Where two leads leave a wrapped heating element, the wrap's open end must be closed against damp, in 30,000 heaters a year. The opening is 23 mm wide and 3.1 mm thick with fully rounded edges, and is free for 8 mm of depth; the leads are 1.9 mm thick over their insulation and pass through 11 mm apart, centred on the width. Live metal lies right behind, the surrounding aluminium runs at up to 155 °C, and the wrap is wound over the plug and then pressed to size from outside.

Silicone bears the heat, insulates and stays elastic, so the seal can rely on squeeze alone.

The plug is 23.5 × 3.6 mm, 0.5 mm over the opening both ways. Pressed to 3.1 mm it is squeezed by 0.5 / 3.6 = 14%. It uses the full 8 mm of depth, which also lengthens the surface path from the live metal to the outside.

Two holes of 1.6 mm grip the 1.9 mm leads and leave 1 mm of rubber above and below. The leads are pushed through before their ends are welded.

Chamfers of 0.5 mm at both ends ease the wrap over the edges. The plug is compression moulded in a shut mould, parted at half its length.

The part in OpenSCAD (millimetres):

```openscad
// Lead plug.

$fn = 96;

LEAD_D = 1.9;
LEAD_SQUEEZE = 0.3;
STONE_W = 15;
STONE_T = 2.5;
FOIL_T = 0.3;
TAG_W = 4;
TAG_X = (STONE_W - TAG_W) / 2;
BORE_W = 23;
BORE_T = STONE_T + 2 * FOIL_T;
PLUG_L = 8;
PLUG_SQUEEZE = 0.5;

// Shuts the wrap's end against damp; pressing the wrap to size squeezes it
module pocket_plug() {
    w = BORE_W + PLUG_SQUEEZE;
    r = (BORE_T + PLUG_SQUEEZE) / 2;
    hull()
        for (x = [-1, 1] * (w / 2 - r))
            translate([x, 0, 0]) {
                cylinder(r = r - PLUG_SQUEEZE, h = PLUG_L);
                translate([0, 0, PLUG_SQUEEZE])
                    cylinder(r = r, h = PLUG_L - 2 * PLUG_SQUEEZE);
            }
}

// The leads are pushed through it before they are welded
difference() {
    pocket_plug();
    for (x = [-TAG_X, TAG_X])
        translate([x, 0, 0])
            cylinder(d = LEAD_D - LEAD_SQUEEZE, h = 3 * PLUG_L, center = true);
}
```
